Four of these hang a bottom plate with a 28 g video unit under the main plate of a small quadcopter. The datum is the post's axis at the main plate's underside.

- The bottom plate's top face is 24 mm below the datum.
- Both plates have a 2.2 mm hole on the axis for M2 screws. The upper screw reaches 3.5 mm past the datum, the lower one 4.5 mm past its plate. The upper one is set with threadlock, which keeps the post from turning when the lower one is undone.
- The nearest circuit board's edge passes 3.5 mm from the axis.
- If the craft lands on its belly, the four posts together take 19 N.
- The bottom plate comes off for service, so the joint must stand repeated use.
- 1,600 a year.

Threads that are opened for service should be in metal, and every gram flies, so I turn the post from 7075-T6 aluminium bar and anodise it black.

A diameter of 4 mm leaves 1 mm of wall round the M2 thread and 1.5 mm of air to the circuit board. The belly landing is no concern: 19 / 4 = 4.8 N on 9.4 mm² is 0.5 MPa.

Each end is tapped 6 mm deep in a 7.5 mm pilot hole, so the longer screw, at 4.5 mm, cannot bottom. The 9 mm between the pilots stays solid. Both ends are the same, and the post fits either way up. Small chamfers outside and at the thread's mouth remove burrs and help the screw start.

The model, in FreeCAD:

```python
"""Post. Its origin is on the axis at the lower end, on the bottom plate; the brief's datum is at the upper end, z = 24."""

import FreeCAD as App
import Part
from FreeCAD import Vector

M2 = 2
M2_CLEAR = 2.2
LEAD_IN = 0.3
POST_D = 4
POST_LENGTH = 24
POST_THREAD = 6
POST_PILOT = 7.5
TAP_DRILL = 1.6

post = Part.makeCylinder(POST_D / 2, POST_LENGTH)
post = post.makeChamfer(LEAD_IN, [e for e in post.Edges if isinstance(e.Curve, Part.Circle)])

for end, inward in (
    (Vector(0, 0, POST_LENGTH), Vector(0, 0, -1)),
    (Vector(0, 0, 0), Vector(0, 0, 1)),
):
    post = post.cut(Part.makeCylinder(M2 / 2, POST_THREAD, end, inward))
    # 90 degree countersink: as deep as its radius
    post = post.cut(Part.makeCone(M2_CLEAR / 2, 0, M2_CLEAR / 2, end, inward))
    post = post.cut(Part.makeCylinder(TAP_DRILL / 2, POST_PILOT, end, inward))

result = post.removeSplitter()
Part.show(result)
```
